Cover the right front leg of a survey drone between its rubber foot and the belly. The leg is a straight tube, 20 mm across, leaning 42° from upright, in a plane square to the flight direction. Measured up the tube from the foot's centre, the foot ends at 20 mm, with a diameter of 25 mm, and the tube's axis meets the belly at 284 mm. There the belly rises outboard at about 22° and curves gently. The cover slides on from below before the foot is fitted. It sees a 25 m/s airstream, rain and grass, and need not carry the landing load, under which the leg springs. 120 are needed a year.

This is a long, thin, hollow shape with a slanted top, and only 120 are wanted, so I print it in PA12 and paint it.

The section is an ellipse with its long axis along the flight. It measures 25 x 60 mm over the whole length, as thick as the foot is wide. Two blunter ones would gain nothing over the bare tube. With handbook drag coefficients, coefficient times thickness is 1.13 x 20 = 22.6 mm for the tube, but 0.98 x 25 = 24.5 mm for a section of 25 x 29 mm and 0.76 x 30 = 22.8 mm for one of 30 x 45 mm. The long section gives 0.51 x 25 = 12.8 mm. The gain of that over the bare tube is still to be measured.

Between the ends the wall is only 0.9 to 1 mm, standing clear of the tube. The bottom 12 mm and a length at the top are solid round a 20.3 mm bore, so the cover is bonded and centred at its two ends. The hollow opens into the bore, which lets the loose powder out after printing.

The top is cut to the belly's own curve with a 0.6 mm gap, so that the fairing doesn't press on the shell at rest.

The model, in CadQuery:

```python
"""Right leg fairing."""

import math
import cadquery as cq

SEAM = 0.08  # half the glue line between two shell halves
LEAN = 0.025  # draft at a shell's rim
HULL = [  # y, half width, keel, crown, fullness below and above
    (-612, 11, 349, 371, 2.0, 2.0),
    (-595, 23, 336, 387, 2.0, 2.0),
    (-560, 40, 315, 413, 2.1, 2.0),
    (-480, 73, 279, 460, 2.3, 2.2),
    (-380, 102, 251, 498, 2.5, 2.4),
    (-260, 124, 229, 524, 2.6, 2.6),
    (-130, 134, 215, 535, 2.7, 2.8),
    (0, 136, 210, 535, 2.7, 3.0),
    (150, 132, 215, 526, 2.7, 3.2),
    (300, 119, 231, 507, 2.7, 3.5),
    (450, 98, 253, 479, 2.6, 3.7),
    (600, 76, 273, 446, 2.5, 3.4),
    (742, 56, 288, 406, 2.2, 2.4),
]
LEGS = [(-100, 256, 42), (600, 174, 25)]  # y, x of the foot, angle from upright
LEG_D = 20
FOOT_R = 13
LEG_FAIRING = (20, 25, 60)  # start along the leg, thickness, chord; 25 x 29 or 30 x 45 would drag like the bare tube


def sin(degrees):
    return math.sin(math.radians(degrees))


def cos(degrees):
    return math.cos(math.radians(degrees))


def steps(a, b, count):
    return [a + (b - a) * k / count for k in range(count + 1)]


def root(f, low, high):
    """Where f changes its sign between low and high."""
    rising = f(high) > f(low)
    for _ in range(40):
        middle = (low + high) / 2
        low, high = (low, middle) if (f(middle) > 0) == rising else (middle, high)
    return middle


def fair(rows):
    """A fair curve through rows that never overshoots them, as a function of their first column."""
    gaps = [b[0] - a[0] for a, b in zip(rows, rows[1:])]
    rates = [[(v - u) / h for u, v in zip(a[1:], b[1:])] for a, b, h in zip(rows, rows[1:], gaps)]
    inner = [[3 * (g + h) / ((2 * h + g) / p + (h + 2 * g) / q) if p * q > 0 else 0 for p, q in zip(a, b)] for a, b, g, h in zip(rates, rates[1:], gaps, gaps[1:])]
    slopes = [[1.5 * r - 0.5 * s for r, s in zip(rates[0], inner[0])], *inner, [1.5 * r - 0.5 * s for r, s in zip(rates[-1], inner[-1])]]

    def at(x):
        for end in (0, -1):
            if (x - rows[end][0]) * (1 if end else -1) >= 0:
                return [v + s * (x - rows[end][0]) for v, s in zip(rows[end][1:], slopes[end])]
        k = max(i for i, row in enumerate(rows) if row[0] <= x)
        return [blend((x - rows[k][0]) / gaps[k], a, b, p * gaps[k], q * gaps[k]) for a, b, p, q in zip(rows[k][1:], rows[k + 1][1:], slopes[k], slopes[k + 1])]
    return at


def blend(t, a, b, leaving=0.0, arriving=0.0):
    return (1 + 2 * t) * (1 - t) ** 2 * a + t * (1 - t) ** 2 * leaving + t * t * (3 - 2 * t) * b + t * t * (t - 1) * arriving


def inset(curve, x, wall, ways):
    """A row's sizes, each moved its way by a wall that is measured square to the surface."""
    return [v + way * wall * math.hypot(1, b - a) for v, a, b, way in zip(curve(x), curve(x - 0.5), curve(x + 0.5), ways)]


def oval(angle, start, end, high, full_start, full_end):
    """A point (across, up) of half a full oval: angle -90 at start, 0 at its crest, 90 at end."""
    n = full_start + (full_end - full_start) * (1 + sin(angle)) / 2
    r = (abs(cos(angle)) ** n + abs(sin(angle)) ** n) ** (-1 / n)
    up = (high - SEAM) * r * cos(angle)
    return (start + end) / 2 + ((end - start) / 2 - LEAN * up) * r * sin(angle), SEAM + up


def spline(points):
    return cq.Edge.makeSpline([cq.Vector(*p) for p in points], parameters=list(range(len(points))))


hull_row = fair(HULL)


def hull_point(y, angle, wall=0.0):
    """(x, z) on the fuselage's left side; angle -90 is the keel and 90 the crown."""
    half, keel, crown, below, above = inset(hull_row, y, wall, (-1, 1, -1, 0, 0))
    return oval(angle, keel, crown, half, below, above)[::-1]


def hull_z(x, y, side=1, wall=0.0):
    """Height of the fuselage's top (side 1) or belly (side -1)."""
    return hull_point(y, root(lambda a: hull_point(y, a, wall)[0] - max(abs(x), SEAM), 0, 90 * side), wall)[1]


def hull_patch(start, end, level, side, wall=0.0):
    """The fuselage's top above a level, or its belly below it, across both halves."""
    wires = []
    for y in steps(start, end, 12):
        first = root(lambda a: hull_point(y, a, wall)[1] - level, -90, 90)
        left = [hull_point(y, a, wall) for a in steps(first, 90 * side, 10)]
        points = [(x, y, z) for x, z in left[:-1]] + [(0, y, left[-1][1])] + [(-x, y, z) for x, z in left[-2::-1]]
        closing = cq.Edge.makeLine(cq.Vector(*points[-1]), cq.Vector(*points[0]))
        wires.append(cq.Wire.assembleEdges([spline(points), closing]))
    return cq.Solid.makeLoft(wires)


def leg(k):
    """The place of a leg's foot, z up the leg, and how far up it meets the fuselage."""
    y, x, angle = LEGS[k]
    meets = root(lambda s: FOOT_R + s * cos(angle) - hull_z(min(x - s * sin(angle), hull_row(y)[0] - 1), y, -1), 250, 325)
    return cq.Location((x, y, FOOT_R), (0, 1, 0), -angle), round(meets)


def make_left_leg_fairing():
    foot, meets = leg(0)
    start, thick, chord = LEG_FAIRING

    def section(s, wall):
        return cq.Workplane("XY", origin=(0, 0, s)).ellipse(thick / 2 - wall, chord / 2 - wall)

    hollow = section(start + 12, 1).extrude(meets - 20 - (start + 12))
    tube = cq.Workplane("XY").circle((LEG_D + 0.3) / 2).extrude(meets + 20)
    belly = hull_patch(LEGS[0][0] - 50, LEGS[0][0] + 50, 290, -1, -0.6).moved(foot.inverse)
    return (
        section(start, 0)
        .extrude(meets + 10 - start)
        .cut(hollow)
        .cut(tube)
        .cut(cq.Workplane(obj=belly))
    )


result = make_left_leg_fairing().mirror("YZ")
```
